In a 600 A power supply one conductor leads from the transformer's tap through a ferrite choke to a measuring shunt. From the tap's M12 bolt as datum, with z 0 on the washer under the conductor, the choke's window, 46 wide and 17.5 high, is centred at x -123, z -9 and runs from y 52 to 188; two capacitor terminals M6 are at x -38.5, y 250 and 322, and the shunt's M12 bolt at x -48.5, y 380, all three with their faces at z -14. Live parts to stay clear of are a winding whose top is at z -2, with an upper tail that begins at x +17 and a lower one from x -39 to -17 with its top at z -9; the other pole's bar, which begins at x -20 beside the capacitors; and a mains terminal, 14 across, at x -157, y 9 with its top at z -14. 40 are needed a year.

At 600 A a section of 40 x 10 carries 1.5 A/mm², 1.8 beside the M6 holes and 2.3 across the M12 ones. It also passes the choke's window with at least 3 to spare all round. The blank is laser cut from 10 mm copper and bent.

All turns in plan are cut, not bent: across from the tap, back through the choke, then a slant over to the capacitors. The only bends are a joggle of 14 that lifts the tap's end onto its washer, 2 above the winding, with inside radii of 12 so that the copper doesn't crack.

The tap's end stops at x +15, short of the winding's upper tail, and the joggle passes the lower one by more than 8. The rounded corner before the choke passes the mains terminal by 8. Beside the capacitors the bar is set off to the left: its edge is 10 from the middles of both M6 holes and 8.5 from the other pole.

The slant ends at y 241, ahead of the M6 hole at y 250, and its edge passes 12.9 from the hole's middle. If it ended at y 251, it would pass at 5.1 and leave a web of only 1.8 in copper 10 thick.

The M12 holes are 13.5 and the M6 holes 6.6, for tolerance between parts that are mounted separately.

The model, in OpenSCAD:

```openscad
// Choke bar. Minus: from the centre tap through the choke and over the capacitors to the shunt.
// The origin is the power supply's, not the tap: the tap's bolt stands at x 100, y 310, and the top of its washer at z 99.

$fn = 96;
eps = 0.01;

CLEAR_6 = 6.6;
CLEAR_12 = 13.5;
SUPPLY = [445, 736, 132.5];
CASE_T = 2;
CARRIER_T = 8;
CARRIER_Z = CASE_T + CARRIER_T;
SINK = [120, 220, 45];
SINK_Z = CARRIER_Z + SINK.z;
MODULE = [106.4, 61.4, 30];
POLE_Z = SINK_Z + MODULE.z;  // tops of all terminals
INVERTER_AT = [-65, 235];  // middles of the two groups of modules
RECTIFIER_AT = [100, 405];
TRANSISTORS = [INVERTER_AT - [0, 70], INVERTER_AT];
CAN_POLES = 28.5;
OUTPUT_CANS = [for (y = [560, 632]) [RECTIFIER_AT.x - 10 - CAN_POLES / 2, y]];
TRANSFORMER_AT = [RECTIFIER_AT.x, (TRANSISTORS[0].y + TRANSISTORS[1].y) / 2];
BARRIER_T = 2;
TURN_T = 5;
CENTRE_TAP = TRANSFORMER_AT + [0, 110];
TAP_END = 15;
TURN_TOPS = [POLE_Z + TURN_T, POLE_Z + 2 * TURN_T + BARRIER_T];
CHOKE_AT = [-23, 430];
CHOKE_LENGTH = 136;
SHUNT_Y = 690;
BAR_W = 40;
BAR_T = 10;
SHUNT_X = OUTPUT_CANS[0].x - CAN_POLES / 2 - BAR_W / 4;  // of the bolt on the choke's side

function unit(v) = v / norm(v);
function reversed(list) = [for (i = [len(list) - 1 : -1 : 0]) list[i]];

// Points of the arc that rounds corner b between a and c.
function arc(a, b, c, r) =
    let (
        u = unit(a - b),
        v = unit(c - b),
        h = acos(u * v) / 2,
        centre = b + unit(u + v) * r / sin(h),
        from = b + u * r / tan(h) - centre,
        first = atan2(from.y, from.x),
        sweep = (180 - 2 * h) * sign(cross(b - a, c - b)),
        steps = ceil($fn * abs(sweep) / 360)
    )
    [for (i = [0 : steps]) centre + r * [cos(first + sweep * i / steps), sin(first + sweep * i / steps)]];

// A polygon; radii has one entry per corner, 0 for a sharp one.
module outline(points, radii) {
    n = len(points);
    polygon([
        for (i = [0 : n - 1])
            each radii[i] > 0
                ? arc(points[(i + n - 1) % n], points[i], points[(i + 1) % n], radii[i])
                : [points[i]]
    ]);
}

// The line that runs t to the left of points.
function parallel(points, t) =
    let (
        n = len(points),
        left = [for (i = [0 : n - 2]) let (d = unit(points[i + 1] - points[i])) [-d.y, d.x]]
    )
    [for (i = [0 : n - 1])
        let (a = left[max(i - 1, 0)], b = left[min(i, n - 2)])
        points[i] + (a + b) * t / (1 + a * b)];

// Section of a folded sheet: one face follows points, the metal lies to their left. radius is the inner one.
module folded(points, t, radius) {
    n = len(points);
    turns = [for (i = [1 : n - 2]) cross(points[i] - points[i - 1], points[i + 1] - points[i])];
    near = [0, for (turn = turns) turn > 0 ? radius + t : radius, 0];
    far = [0, for (turn = turns) turn > 0 ? radius : radius + t, 0];
    outline(concat(points, reversed(parallel(points, t))), concat(near, reversed(far)));
}

module drill(points, d, depth) {
    for (p = points)
        translate(p) cylinder(d = d, h = depth);
}

half = BAR_W / 2;
start = TURN_TOPS[1] + BARRIER_T;
left = CHOKE_AT.x - half;
front = CENTRE_TAP.y - half;
bend = CHOKE_AT.y + CHOKE_LENGTH / 2 + 8;
inner = [
    [15, front + BAR_W],
    [left + BAR_W, front + BAR_W],
    [left + BAR_W, bend],
    [SHUNT_X + half, bend + 45],  // the slant ends ahead of the first M6 hole
    [SHUNT_X + half, SHUNT_Y + half]
];
outer = parallel(inner, BAR_W);

difference() {
    union() {
        translate([0, 0, POLE_Z])
            linear_extrude(BAR_T)
                outline(concat(inner, reversed(outer)), [0, 5, 0, 0, 0, 0, 0, 0, BAR_W, 0]);
        translate([0, CENTRE_TAP.y, 0])
            rotate([90, 0, 0])
                linear_extrude(BAR_W, center = true)
                    folded([[15 - eps, POLE_Z], [20, POLE_Z], [60, start], [CENTRE_TAP.x + TAP_END, start]], BAR_T, 12);
    }
    drill([CENTRE_TAP, [SHUNT_X, SHUNT_Y]], CLEAR_12, SUPPLY.z);
    drill([for (can = OUTPUT_CANS) can - [CAN_POLES / 2, 0]], CLEAR_6, SUPPLY.z);
}
```
